The driven wheels of a 230 kg indoor robot need a rim between the gearbox hub and a polyurethane tyre that is moulded straight onto it. The hub centres the rim on a 92 mm spigot, 34 mm long from the hub's flat face, and has eight M5 threads, 8.5 mm deep, on a 108 mm circle; the finished tyre is 150 mm across and 36 mm wide and needs at least 5 mm of polyurethane. A wheel bears up to 900 N and 41 N m, a cover runs about 10 mm outside the tyre so nothing may stand out, and the yearly need is 100.

Torque is easy on the joint: 41 N m at 54 mm radius is 95 N for each of eight screws. Roundness matters more, so the bore and rim are turned in one chucking from 6061 tube. The moulding tool then centres the ring by the same bore that sits on the hub.

The rim is 138 mm across, which leaves 6 mm for the tyre, and the ring is 36 mm wide like the tyre. Its outer surface stays bare of anodising for the bond.

The screw heads sit in 9.5 mm counterbores, 13 mm deep. That hides them and leaves 23 mm under the head, so an M5 x 30 screw takes 7 mm of the hub's 8.5 mm thread. The bore has 0.5 mm chamfers to start on the spigot.

The part in OpenSCAD (millimetres):

```openscad
// Wheel ring.

$fn = 192;

WHEEL_D = 150;
WHEEL_W = 36;
TREAD_T = 6;
HUB_D = 92;
HUB_PCD = 108;
HUB_SCREWS = 8;
CLEAR_M5 = 5.5;  // ISO 273, medium
HEAD_D = 9.5;
HEAD_DEPTH = 13;
CHAMFER = 0.5;
eps = 0.01;

module ring_body() {
    ro = WHEEL_D / 2 - TREAD_T;
    ri = HUB_D / 2;
    rotate_extrude()
        polygon([
            [ri + CHAMFER, 0],
            [ro, 0],
            [ro, WHEEL_W],
            [ri + CHAMFER, WHEEL_W],
            [ri, WHEEL_W - CHAMFER],
            [ri, CHAMFER]
        ]);
}

module screw_hole() {
    translate([0, 0, -eps])
        cylinder(d = CLEAR_M5, h = WHEEL_W + 2 * eps);
    translate([0, 0, WHEEL_W - HEAD_DEPTH])
        cylinder(d = HEAD_D, h = HEAD_DEPTH + eps);
}

difference() {
    ring_body();
    for (k = [0 : HUB_SCREWS - 1])
        rotate([0, 0, 360 * k / HUB_SCREWS])
            translate([HUB_PCD / 2, 0, 0])
                screw_hole();
}
```
